- The swinging plate under a robot's wrist, to which customers bolt their tools.
- Datum: the tool flange's centre, straight below the pivot; x along the pivot's axis. The upper face is 53 mm from the pivot.
- Tool side: ISO 9409-1-50-4-M6.
- Two cheeks carry it from above at x 44 and -113. Each base is 12 x 60 mm, with M6 threads at y ±19 and a 6 mm dowel at y 0.
- Two shock absorbers strike the upper face at (-45, -56) and (-22, 35), with up to 1.1 kN.
- Two vacuum lines for 6 mm tube pass through to the tool, outside the cheeks' bases.
- Load: 10 kg, centred 100 mm below, at 15 m/s² plus gravity.
- Yearly number: 150.

Cheeks and shock absorbers set the outline: 175 x 116 mm, from x -122 to 53 and y -66 to 50. That leaves 10 mm of plate beyond the outer shock absorber's centre. The edge at x 53 stands 3 mm beyond the cheek's outer face for the sake of the screws: flush with that face, at x 50, their 11 mm counterbores at x 44 would leave a wall of only 0.5 mm, which can tear in milling or bend in tumbling. At x 53 the wall is 3.5 mm, as at the other cheek.

The plate is milled from 12 mm 6061. Strength doesn't need so much: 250 N between the cheeks gives about 4 N/mm² across the register, and a shock absorber's 1.1 kN about 15 N/mm² across the plate where it strikes; 6061-T6 yields at about 240. The thickness is for the fastenings, with M6 heads sunk 6 mm from below so the tool face stays flat, and for full-depth threads for the tool.

The 31.5 mm register and its pin hole are cut from the tool's side in one holding, so tools repeat. One cheek's dowel has a round hole, the other's a slot along x.

The vacuum ports are M5 threads right through at x -113, y ±42, beyond the ends of the cheek's base. Tumbling takes off the sharp edges.

The part in OpenSCAD (millimetres):

```openscad
// Tool plate.

$fn = 96;

EPS = 0.01;
LEAD_IN = 0.5;
CLEAR_M6 = 6.6;
SINK_M6 = 11;
WRIST_LEFT = -100;
WRIST_RIGHT = 31;
WRIST_BACK = -66;
WRIST_COVER_T = 4;
WRIST_COVER_GAP = 3;
SWIVEL_T = 12;
TOOL_PLATE = [[-122, 53], [WRIST_BACK, 50]];  // both ends leave 3.5 of wall beside the counterbores
TOOL_PLATE_T = 12;
TOOL_PLATE_R = 4;
TOOL_CIRCLE = 50;  // ISO 9409-1-50-4-M6
TOOL_REGISTER = 31.5;
VACUUM_PORTS = [[-113, -42], [-113, 42]];

SWIVEL_OUT = WRIST_COVER_T + WRIST_COVER_GAP + SWIVEL_T / 2;
SWIVELS = [[WRIST_RIGHT + SWIVEL_OUT, 0], [WRIST_LEFT - SWIVEL_OUT, 0]];
SWIVEL_HOLES = [[0, -19], [0, 19]];

THROUGH = TOOL_PLATE_T + EPS;

// The cutters start at z = 0 and go up into the plate.
module drill(diameter, depth) {
    translate([0, 0, -EPS])
        cylinder(d = diameter, h = depth + EPS);
}

module counterbore(clear, sink, sunk, depth) {
    drill(clear, depth);
    drill(sink, sunk);
}

module funnel(diameter, depth) {
    translate([0, 0, -EPS])
        cylinder(r1 = diameter / 2 + depth + EPS, r2 = diameter / 2, h = depth + EPS);
}

// An H7 bore with a lead-in.
module seat(diameter, depth) {
    drill(diameter, depth);
    funnel(diameter, LEAD_IN);
}

// For two dowels: the second runs in a slot that points at the first.
module hole_and_slot(places, diameter, depth) {
    translate([places[0].x, places[0].y, TOOL_PLATE_T])
        mirror([0, 0, 1])
            seat(diameter, depth);
    translate(places[1])
        hull()
            for (x = [-1, 1])
                translate([x, 0, 0])
                    drill(diameter, depth);
}

module outline() {
    offset(r = TOOL_PLATE_R)
        offset(delta = -TOOL_PLATE_R)
            translate([TOOL_PLATE[0][0], TOOL_PLATE[1][0]])
                square([TOOL_PLATE[0][1] - TOOL_PLATE[0][0],
                        TOOL_PLATE[1][1] - TOOL_PLATE[1][0]]);
}

difference() {
    linear_extrude(TOOL_PLATE_T)
        outline();

    // ISO 9409-1-50-4-M6
    seat(TOOL_REGISTER, THROUGH);
    for (a = [45 : 90 : 315])
        rotate([0, 0, a])
            translate([TOOL_CIRCLE / 2, 0, 0])
                drill(6, THROUGH);
    translate([TOOL_CIRCLE / 2, 0, 0])
        seat(6, THROUGH);

    for (swivel = SWIVELS, hole = SWIVEL_HOLES)
        translate(swivel + hole)
            counterbore(CLEAR_M6, SINK_M6, 6, THROUGH);
    hole_and_slot(SWIVELS, 6, THROUGH);

    for (port = VACUUM_PORTS)
        translate(port)
            drill(5, THROUGH);
}
```
